Inside a transformer, 24 insulated leads at up to 10 kV rise in one row from three coils. Design the bar that backs the row and holds it away from the earthed frame. Datum: middle of the bar, on its bolt line.
- Two steel brackets, 40 mm wide, carry it at x ±175, with an M8 bolt through each.
- The leads, 4.8 mm thick, must lie against a plane 23.5 mm in front of the brackets. The outermost are at x ±321, and those nearest a bolt at x ±231.
- A notched strip in front, held by the same bolts, grips the leads.
- Four saddles for a lead tube stand on the top face at x ±90 and ±270. Each is 15 mm long and 20 mm deep.
- Mineral oil at up to 105 °C, after drying at 120 °C.
- 600 a year.

The bar is a spacer, a support and an insulator at once. Densified wood does all three in hot oil, and it can be sawn and drilled like timber.

The thickness is the distance asked for, 23.5 mm, so solid insulation fills the way from the leads to the brackets. It also gives the 20 mm saddles a full seat on top.

I make the bar 670 mm long, which backs the outermost leads with 11.6 mm to spare at each end. The height of 26 mm leaves 8.5 mm of wood above and below the 9 mm bolt holes.

The bolts are earthed steel, but the nearest leads pass 231 - 175 = 56 mm from their centres. The front face stays plain. The notches that space the leads are in the strip, so the leads can be laid against the bar first and gripped afterwards.

The model, in build123d:

```python
"""HV cleat."""

from build123d import *

CHANNEL_W = 43
CORE_STEPS = ((130, 122), (125, 150), (115, 170), (100, 186), (80, 198), (60, 204))
CORE_STACK = CORE_STEPS[-1][1]
LINER_T = 2
CLAMP_Y = CORE_STACK / 2 + LINER_T
M8_HOLE = 9
BAR_T = 5
FINISH_RISER_Y = -178
CLEAT_X = 175
CLEAT_L = 670
CLEAT_H = 26
CLEAT_BRACKET_T = 5
CLEAT_Y = CLAMP_Y + CHANNEL_W + CLEAT_BRACKET_T
CLEAT_FACE_Y = -FINISH_RISER_Y - BAR_T / 2
ON_EDGE = (Align.CENTER, Align.MIN)
thickness = CLEAT_FACE_Y - CLEAT_Y
notches = ()
notch_w = 0
notch_depth = 0

with BuildPart() as bar:
    with BuildSketch():
        Rectangle(CLEAT_L, thickness, align=ON_EDGE)
        for x in notches:
            with Locations((x, 0)):
                Rectangle(notch_w, notch_depth, align=ON_EDGE, mode=Mode.SUBTRACT)
    extrude(amount=CLEAT_H / 2, both=True)
    with GridLocations(2 * CLEAT_X, 0, 2, 1):
        Cylinder(M8_HOLE / 2, 2 * thickness, rotation=(90, 0, 0), mode=Mode.SUBTRACT)

result = bar.part
```
